We need 400 a year of the block that carries one fixed pivot of a lab jack, on its lower or upper plate. Datum: the pivot axis, and the outer face where the links run.

The axis stands 10 mm from the plate's face. The plate has a pocket there, 18.4 x 16.4 mm, 1.5 mm deep with 3.5 mm corners, centred 10 mm behind the outer face and 0.2 mm off the axis, away from the plate's middle. Two M4 screws, 10 mm apart along the plate, reach 5.9 mm past the pocket's floor.

A steel pin carries two links, each 18 mm wide. It has a collar 15 mm across and 1 mm thick that must end flush with the outer face, then a 10 mm spigot 4 mm long. An M5 screw through the pin reaches 14.9 mm behind the face.

The links press with 49 N toward the plate, 6 mm outside the face, and side thrusts of 73 N oppose each other 7 mm apart. A sliding rod comes within 18 mm of the axis, on the side away from the plate.

Small loads and exact places suggest a milled aluminium block, 6061, anodised. It is 20 mm wide and 20 mm deep, and rises 9 mm past the axis. That matches the links' half width and stays well clear of the rod.

A key of 18 x 16 mm fits the pocket with 0.4 mm to spare, so the block can be pushed against one wall and located there. The block stands on the end of the key: its shoulders stop 0.1 mm short of the plate, so only one face sets the pivot's height. Two M4 threads in the key are 7 mm deep.

For the pin there is a recess 15.2 mm across and 1 mm deep, then a 10 mm reamed bore down to 5.2 mm, which leaves 0.2 mm under the spigot. The collar therefore seats first and holds the pin square. Behind it runs an M5 thread, with nearly 10 mm engaged, about twice the screw's diameter, as aluminium wants.

CAD program (CadQuery, mm):

```python
"""Pivot block."""

import cadquery as cq

PITCH = {3: 0.5, 4: 0.7, 5: 0.8, 6: 1.0, 12: 1.75}
CORE = {3: 2.5, 4: 3.3, 5: 4.2, 6: 5.0, 12: 10.2}
RUN_OUT = 3  # pitches drilled below a blind thread
LEAD_IN = 0.3
END_PLAY = 0.1
POCKET_R = 3.5
PIVOT_H = 10
PIVOT_BLOCK = 20
PIVOT_TOP = 9
PIVOT_R = 3
PIVOT_SCREWS = 10
PIVOT_THREAD = 7
KEY_L, KEY_W, KEY_H = 18, 16, 1.5  # a pivot block's key is pushed against its pocket's wall toward the plate's middle, which places and squares it
PIN_D = 10
FLANGE_RECESS = 15.2
PIN_COLLAR = 1
PIN_SEAT = 5.2

CENTRE = [(0, 0)]


def top(z):
    return cq.Workplane("XY", origin=(0, 0, z))


def pivot_block_body(below):
    return (
        cq.Workplane("XY")
        .moveTo(0, (PIVOT_TOP - below) / 2)
        .rect(PIVOT_BLOCK, PIVOT_TOP + below)
        .extrude(-PIVOT_BLOCK)
        .edges("|Z and >Y")
        .fillet(PIVOT_R)
    )


sole = cq.Workplane("XZ", origin=(0, -PIVOT_H - KEY_H, -PIVOT_BLOCK / 2))
key = (
    sole.rect(KEY_L, KEY_W)
    .extrude(-KEY_H - END_PLAY)
    .edges("|Y")
    .fillet(POCKET_R)
    .faces("<Y")
    .edges()
    .chamfer(LEAD_IN)
)

part = pivot_block_body(PIVOT_H - END_PLAY).union(key)
part = part.copyWorkplane(top(0)).pushPoints(CENTRE).hole(5)
part = part.copyWorkplane(top(0)).pushPoints(CENTRE).hole(FLANGE_RECESS, PIN_COLLAR)
part = (
    part.copyWorkplane(top(-PIN_COLLAR))
    .pushPoints(CENTRE)
    .cskHole(PIN_D, PIN_D + 2 * LEAD_IN, 90, PIN_SEAT - PIN_COLLAR)
)
screws = [(-PIVOT_SCREWS / 2, 0), (PIVOT_SCREWS / 2, 0)]
part = part.copyWorkplane(sole).pushPoints(screws).hole(4, PIVOT_THREAD)
part = part.copyWorkplane(sole).pushPoints(screws).hole(CORE[4], PIVOT_THREAD + RUN_OUT * PITCH[4])

result = part
```
